Design the middle body of a fanless servo motor. It holds the stator, leads about 46 W out of it and joins two 70 mm square end pieces, 82 mm apart. Take z = 0 at the rear end, angles from the horizontal.

- Stator: ring 62.09 mm across, from z = 13.5 to 63.5, put in from the rear. A notch at its lowest point, 2.6 mm wide and 1.2 mm deep, must be keyed at z = 21.
- End pieces: spigots 3 mm long, 61.96 mm across at the rear and 60.96 mm in front, each sealed by an O-ring of 1 mm cord.
- On a 70 mm circle: M4 through bolts at 60, 150, 240 and 330 degrees, and a 4 x 8 dowel half sunk in each end at 120 degrees.
- M5 x 30 mounting screws, heads 8.5 mm across, enter the front piece from behind, at 45 degrees on a 75 mm circle.

Peak torque is 4.74 N m; the body reaches 100 °C. Yearly need: 10,000.

Heat and a long parallel bore settle this part: an extruded 6063 tube conducts well and has no draft. The section carries the four 4.6 mm bolt holes, so nobody drills 82 mm deep. It is sawn, then bored from both ends.

The 62 mm bore is 0.09 mm smaller than the stator. At 150 °C it opens by 62 x 23e-6 x 130 = 0.19 mm, and the ring drops in against a shoulder at z = 63.5, where the bore steps down to 61 mm. A reamed hole in the underside takes a 2.5 mm pin that reaches 1 mm into the notch. Rebates 1.4 mm deep at both ends hold the O-rings.

Corner reliefs of 9 mm radius run 41 mm back from the front, enough for a 35 mm long screw with its head. They leave 2 mm to the bore but only 0.9 mm to the bolt holes. Two V grooves run along each flank, where the wall behind them is still about 4.2 mm.

CAD program (build123d, mm):

```python
"""Stator housing."""

import math
from build123d import *

SIDE = 70
CORNER = 8
FLANGE_T = 9
HOUSING_L = 82
HOUSING_X = -FLANGE_T - HOUSING_L  # joint of the stator housing and the rear housing
EDGE_BREAK = 0.3
UNDERCUT = (1.1, 0.2)  # width and depth, at shoulders that something seats on
FRONT_SPIGOT_D = 61
TIE_CIRCLE = 70
TIE_ANGLE = 60
TIE_PORT = 4.6  # extruded
DOWEL_D = 4
DOWEL_ANGLE = 120
DOWEL_DEPTH = 4.5
DOWEL_PRESS = 0.02
DOWEL_DRILL = (3.8, 5.1)  # under the reamer
RELIEF_CIRCLE = 84  # round reliefs in the corners, which clear the heads of the M5 mounting bolts
RELIEF_R = 9
RELIEF_L = 41
GROOVE_FROM = 8
GROOVE_ROOT = 12.4
GROOVE_TO = 15.3
GROOVE_DEPTH = 2.1
GROOVE_R = 0.6
STATOR_D = 62
SEAL_ROOM = 0.77  # radial room of the housing O-rings
SEAL_DEPTH = 1.4
STATOR_PIN = (2.5, 5)  # through the underside, into the notch of a segment
STATOR_PIN_X = -70
SHEET_T = 0.35  # thin, for 400 Hz at full speed
SHEETS = 143  # the die gauges each stack to its length, with 0.5 over at most
STACK_L = SHEETS * SHEET_T
STACK_X = -52.5  # middle of the stack
STACK_FRONT = STACK_X + STACK_L / 2


def tan(angle):
    return math.tan(math.radians(angle))


def polar(radius, angle):
    return radius * math.cos(math.radians(angle)), radius * math.sin(math.radians(angle))


TIE_SPOTS = [polar(TIE_CIRCLE / 2, TIE_ANGLE + 90 * k) for k in range(4)]
DOWEL_SPOT = polar(TIE_CIRCLE / 2, DOWEL_ANGLE)


def half_section(points, plane=Plane.XZ):
    """A closed outline of (radius, height) points, to be revolved."""
    with BuildSketch(plane) as section:
        Polygon(*points, align=None)
    return section.sketch


def blind_hole(d, depth):
    """A drilled hole with its point, from z = 0 downward."""
    with BuildPart() as hole:
        revolve(half_section([(0, 0), (0, -depth - d / 2 / tan(59)), (d / 2, -depth), (d / 2, 0)]), Axis.Z)
    return hole.part


def facing_rear(z):
    """A face that looks to the rear; x and y of what is placed on it stay those of the piece."""
    return lambda spots: [Location((x, y, z), (180, 0, 0)) for x, y in spots]


def housing_profile():
    half = SIDE / 2
    with BuildSketch() as profile:
        RectangleRounded(SIDE, SIDE, CORNER)
        for i in (-1, 1):
            for j in (-1, 1):
                corners = [(i * half, j * GROOVE_FROM), (i * half, j * GROOVE_TO), (i * (half - GROOVE_DEPTH), j * GROOVE_ROOT)]
                Polygon(*corners[::i * j], align=None, mode=Mode.SUBTRACT)
        fillet(profile.vertices().filter_by(lambda v: abs(v.Y) < half - CORNER - GROOVE_R), GROOVE_R)
    return profile.sketch


rear, front, shoulder = STATOR_D / 2, FRONT_SPIGOT_D / 2, STACK_FRONT - HOUSING_X
with BuildPart() as housing:
    extrude(housing_profile(), HOUSING_L)
    revolve(half_section([
        (0, 0), (rear + SEAL_ROOM + EDGE_BREAK, 0), (rear + SEAL_ROOM, EDGE_BREAK), (rear + SEAL_ROOM, SEAL_DEPTH), (rear + EDGE_BREAK, SEAL_DEPTH), (rear, SEAL_DEPTH + EDGE_BREAK),
        (rear, shoulder - UNDERCUT[0]), (rear + UNDERCUT[1], shoulder - UNDERCUT[0]), (rear + UNDERCUT[1], shoulder), (front, shoulder),
        (front, HOUSING_L - SEAL_DEPTH), (front + SEAL_ROOM, HOUSING_L - SEAL_DEPTH),
        (front + SEAL_ROOM, HOUSING_L - EDGE_BREAK), (front + SEAL_ROOM + EDGE_BREAK, HOUSING_L), (0, HOUSING_L)]), Axis.Z, mode=Mode.SUBTRACT)
    with BuildSketch(Plane.XY.offset(HOUSING_L)):
        with PolarLocations(RELIEF_CIRCLE / 2, 4, 45):
            Circle(RELIEF_R)
    extrude(amount=-RELIEF_L, mode=Mode.SUBTRACT)
    with Locations(*TIE_SPOTS):
        Hole(TIE_PORT / 2)
    with Locations((*DOWEL_SPOT, HOUSING_L), *facing_rear(0)([DOWEL_SPOT])):
        add(blind_hole(*DOWEL_DRILL), mode=Mode.SUBTRACT)
        Hole((DOWEL_D - DOWEL_PRESS) / 2, DOWEL_DEPTH)
    with Locations(Location((0, -SIDE / 2, STATOR_PIN_X - HOUSING_X), (90, 0, 0))):
        CounterSinkHole((STATOR_PIN[0] - DOWEL_PRESS) / 2, STATOR_PIN[0] / 2 + EDGE_BREAK, STATOR_PIN[1], 90)

result = housing.part
```
